Behind the exhaust slots of a UPS cabinet's rear cover lies a foam filter mat, 410 mm square and 6 mm thick, and two of these rails hold its upright edges against the cover's inner face. The outgoing air presses the mat onto the cover, the mat's lower edge rests on a separate ledge, and the mat is changed by hand with the cover off. Measured outward from the mat's edge, the cabinet's inner wall stands at 16 mm, and 28 mm are free inward from the cover, but where two cable rails meet that wall, their rivets leave 13 mm from 8.7 mm outward, and their flanges 6.5 mm from 13.5 mm outward; air may not pass round the mat's edge, and 1,600 rails are needed a year.

The rail only has to keep a soft edge in place, so 0.8 mm DC01 is enough, laser-cut, folded to a Z and coated with the cover. Its lip stands 4.8 mm off the cover. The 6 mm mat is squeezed there by 1.2 mm, or 20%, which holds it by friction and closes the way round its edge. The lip laps the mat by 12 mm, so the mat can shift a few millimetres without coming free.

The web between lip and foot slopes at 45°, and the foam's edge is tucked into the wedge beneath it. A Z section puts the foot outside the mat, where a welding electrode reaches it; in a C section the lip would cover it. The foot ends 13 mm from the mat's edge, 3 mm short of the inner wall. At 410 mm long, the rail holds the edge over its full height, and the open top lets the mat be drawn out.

The model, in CadQuery:

```python
"""Exhaust rail."""

import math

import cadquery as cq

MAT_SQUEEZED = 4.8
MAT_RAIL_T, MAT_RAIL_FOOT, MAT_RAIL_LIP = 0.8, 13, 12
EXHAUST_MAT = 410

# the radii of the sheet's bends, inside and outside
tight, wide = MAT_RAIL_T, 2 * MAT_RAIL_T

long = EXHAUST_MAT

mid = MAT_RAIL_T / 2
mitre = mid * math.tan(math.radians(22.5))
top = MAT_SQUEEZED + MAT_RAIL_T

rail = (
    cq.Workplane("XZ", origin=(0, long / 2, 0))
    .polyline([
        (MAT_RAIL_FOOT, 0),
        (MAT_SQUEEZED - mitre, 0),
        (-mitre, MAT_SQUEEZED),
        (-MAT_RAIL_LIP, MAT_SQUEEZED),
        (-MAT_RAIL_LIP, top),
        (mitre, top),
        (MAT_SQUEEZED + mitre, MAT_RAIL_T),
        (MAT_RAIL_FOOT, MAT_RAIL_T),
    ])
    .close()
    .extrude(long)
)

# the outside of both bends, then the inside
rail = rail.edges(
    cq.selectors.NearestToPointSelector((MAT_SQUEEZED - mitre, 0, 0))
    + cq.selectors.NearestToPointSelector((mitre, 0, top))
).fillet(wide)
rail = rail.edges(
    cq.selectors.NearestToPointSelector((MAT_SQUEEZED + mitre, 0, MAT_RAIL_T))
    + cq.selectors.NearestToPointSelector((-mitre, 0, MAT_SQUEEZED))
).fillet(tight)

result = rail
```
